Datum: the axis of a smoker's barrel, at its right end.

- Job: close that end and carry the chimney.
- Barrel: 280 mm across; its sheet edge stops 4 mm short of the cap's outer face. The lid's end is 17 mm from that face.
- Chimney: a 64 mm tube with an elbow, pushed straight in along the barrel's axis. On its way in and in place it sweeps a height from 6 mm below the axis to 101 mm above it.
- Chimney flange, outside: 118 x 146 mm, centred 50 mm above the axis, with four M6 bolts 92 mm apart across and 112 mm up.
- Load: a 50 N knock at the chimney's top, 352 mm above the axis.
- Smoke and fat inside, rain outside.
- 20,000 a year.

The knock decides the thickness. It is worst outward, away from the barrel. It acts 358 mm above the lower bolts, so it makes 17.9 N·m about them, and the upper pair pulls with 17,900 / 112 = 160 N on flat sheet. I take 1.2 mm DC01. The margin is not large, so this joint needs a load test.

The opening is an upright slot of 68 x 120 mm, centred with the flange. It leaves 2 mm at each side of the tube, 4 mm below the elbow as it slides in and 9 mm above. The flange covers the rest. More than 17 mm of sheet remains between the slot and the nearest bolt hole.

The cap is drawn as a shallow pan, then pierced so that the holes stay true. A 14 mm skirt goes over the barrel, clears the lid by 3 mm and hides the cut edge. It flares 2 degrees as a lead-in and is spot welded, then painted for heat.

CAD program (CadQuery, mm):

```python
"""Flue end cap."""

from math import radians, tan
import cadquery as cq

M6_HOLE = 6.6
DRUM_R = 140
CAP_CORNER, CAP_DEPTH = 4, 14
CAP_T, CAP_PLAY, CAP_FLARE = 1.2, 0.1, 2  # a cap's flared skirt goes over the shell, whose edge stops in its corner
FLUE_PORT_W, FLUE_PORT_H, FLUE_PORT_Z = 68, 120, 50
FLANGE_BOLTS = [(y, z) for y in (-46, 46) for z in (-56, 56)]


def tand(a):
    return tan(radians(a))


CAP_R = DRUM_R + CAP_PLAY + CAP_T


def cap_form(inset, depth=CAP_DEPTH):
    """The solid within an end cap's outer face (inset 0) or inner face. The flat lies on z = 0, and y is up."""
    r_flat, r_rim = [CAP_R - inset + (z - CAP_CORNER) * tand(CAP_FLARE) for z in (inset, depth)]
    return (
        cq.Workplane("XZ")
        .polyline([(0, inset), (r_flat, inset), (r_rim, depth), (0, depth)])
        .close()
        .revolve(360, (0, 0, 0), (0, 1, 0))
        .faces("<Z")
        .edges()
        .fillet(CAP_CORNER - inset)
    )


FLUE_CAP_HOLES = [(y, FLUE_PORT_Z + z) for y, z in FLANGE_BOLTS]
opening = cq.Workplane("XY").moveTo(0, FLUE_PORT_Z).slot2D(FLUE_PORT_H, FLUE_PORT_W, 90).extrude(CAP_T)
bolts = cq.Workplane("XY").pushPoints(FLUE_CAP_HOLES).circle(M6_HOLE / 2).extrude(CAP_T)

cap = cap_form(0).cut(cap_form(CAP_T)).cut(opening).cut(bolts)

result = cap
```
